- Holds a small hydraulic damper over a breaker's catch, whose tail strikes it from below.
- Datum: the damper's stop face, on its axis. The axis is upright, 21 mm from a machined steel plate.
- The damper is threaded M16 x 1.5 over its whole 27 mm. Its two nuts are 6 mm high and 22 mm across flats.
- The plate has two M6 threads, 40 mm above the datum and 13 mm to each side.
- It absorbs 0.9 J over 4 mm, or 225 N on average; allow 450 N.
- The damper's height must be adjustable.
- Another moving catch plate begins 47 mm from the steel plate.
- Inside a cabinet with condensation. 300 a year.

Two faces at a right angle are all it takes, so I fold an angle from 4 mm S355, laser-cut and zinc-plated. It is 44 mm wide; the lower leg reaches 38 mm out, 9 mm short of the moving plate, and the upright leg is 42 mm high.

The damper stands in a 16.5 mm hole between its two nuts, which set its height. I place the leg 8 mm above the stop face, so the lower nut stays 2 mm behind it. The upper nut's corners come to 8.3 mm from the plate, just clear of the bend, which ends at 8 mm. That is why the inside radius is no more than 4 mm. The hole is drilled after folding, to keep its distance.

The push tries to peel the upright leg off: 450 N x 21 mm = 9.5 Nm. Between the screw holes that bends the steel with 115 MPa, a third of its yield.

The model, in CadQuery:

```python
"""Damper bracket. Bolted to the rear plate; x runs out from the plate, and z = 0 is its underside."""

import cadquery as cq

CLEAR = {3: 3.4, 4: 4.5, 5: 5.5, 6: 6.6, 8: 9, 10: 11, 12: 13.5, 16: 17.5, 20: 22}
BAY = 125
FRONT_IN = -50
REAR_IN = FRONT_IN + BAY
CHEEK_GAP = 40
CHEEK_Y = 18
ROLLER_Y = CHEEK_Y + CHEEK_GAP / 2  # the middle of the cam's width
CAM_W = 18
CATCH_T = 12
CATCH_YS = [ROLLER_Y + side * ((CAM_W + CATCH_T) / 2 + 1) for side in (-1, 1)]  # two catch plates straddle the cam; the damper stands over the second, nearer the rear plate
CATCH_DAMPER = (16, 27)
CATCH_DAMPER_HOLE = CATCH_DAMPER[0] + 0.5
DAMPER_BRACKET = (44, 38, 42)
DAMPER_BRACKET_T = 4
DAMPER_BRACKET_BOLTS = [(-13, 32), (13, 32)]

(wide, deep, high), t = DAMPER_BRACKET, DAMPER_BRACKET_T

bracket = (
    cq.Workplane("XZ")
    .polyline([(0, high), (0, 0), (deep, 0), (deep, t), (t, t), (t, high)])
    .close()
    .extrude(wide / 2, both=True)
    .edges("|Y and <X and <Z")
    .fillet(2 * t)
    .edges(cq.selectors.NearestToPointSelector((t, 0, t)))
    .fillet(t)
    .edges("|Z and >X")
    .fillet(4)
)
bracket = (
    bracket.copyWorkplane(cq.Workplane("XY"))
    .pushPoints([(REAR_IN - CATCH_YS[1], 0)])
    .circle(CATCH_DAMPER_HOLE / 2)
    .cutBlind(t)
)
bracket = (
    bracket.copyWorkplane(cq.Workplane("YZ"))
    .pushPoints(DAMPER_BRACKET_BOLTS)
    .circle(CLEAR[6] / 2)
    .cutBlind(t)
)

result = bracket
```
